Where an 8 mm floating cable enters the shell of a pool robot, it needs a guide that keeps the hole's edge off the jacket and stops a sharp bend. The hole is 18.4 mm across in a wall 2.5 mm thick, which is bowed to a radius of about 840 mm. The cable leaves square to the wall and is then pulled in any direction as the robot turns. A separate clamp inside takes the pull, and the space behind the wall is flooded, so no watertight seal is asked for. It lives in chlorinated water and sun, and must go in by hand from outside. The yearly need is 20,000.

EPDM stands chlorine and sun and is soft enough to push through the hole, so I mould the piece in rubber. An 18.4 mm neck fills the hole. Behind the wall a lip of 22.4 mm holds it, 2 mm larger all round, with a cone 2.5 mm long that leads it in. No other fastening is needed.

Outside, a flange 36 mm across covers the hole. Over that width the wall's bow is only 18² / (2 × 840) = 0.2 mm, so the flange can be flat and the piece fully round. Rubber this thick hardly follows the bow, but a gap of 0.2 mm at two edges does no harm where no seal is asked for. A nose carries the cable 12.5 mm out from the wall. With a mouth rounded to only 1.2 mm, a sideways pull would still bend the cable sharply there: a bell mouth needs a radius of at least 1.5 cable diameters, or 1.5 × 8 = 12 mm. So the 8 mm bore flares at that radius to 8 + 2 × 12 = 32 mm across at the tip, and the nose stays 36 mm across over its whole 12.5 mm to hold the flare. The flare is a full quarter circle, so the cable bends over soft rubber even when it is pulled flat along the wall.

CAD program (FreeCAD, mm):

```python
"""Cable entry."""

import math
import FreeCAD as App
import Part
from FreeCAD import Vector

WALL = 2.5
ENTRY_HOLE = 18.4
CABLE_D = 8

bore, neck = CABLE_D / 2, ENTRY_HOLE / 2
bell = 1.5 * CABLE_D  # radius of the bell mouth, over which the cable bends
radius, top = 18, 12.5
rounding = 1.5
diagonal = math.sqrt(0.5)

# Profile of (radius, height) in the XZ plane
sides = Part.makePolygon([Vector(x, 0, z) for x, z in [
    (bore, top - bell),
    (bore, -6.5),
    (neck, -6.5),
    (neck + 2, -4),
    (neck + 2, -WALL),
    (neck, -WALL),
    (neck, 0),
    (radius, 0),
    (radius, top - rounding),
]])
rim = Part.Arc(
    Vector(radius, 0, top - rounding),
    Vector(radius - rounding * (1 - diagonal), 0, top - rounding * (1 - diagonal)),
    Vector(radius - rounding, 0, top),
).toShape()
land = Part.LineSegment(
    Vector(radius - rounding, 0, top),
    Vector(bore + bell, 0, top),
).toShape()
mouth = Part.Arc(
    Vector(bore + bell, 0, top),
    Vector(bore + bell * (1 - diagonal), 0, top - bell * (1 - diagonal)),
    Vector(bore, 0, top - bell),
).toShape()

profile = Part.Face(Part.Wire(sides.Edges + [rim, land, mouth]))
entry = profile.revolve(Vector(0, 0, 0), Vector(0, 0, 1), 360)

result = entry
Part.show(result)
```
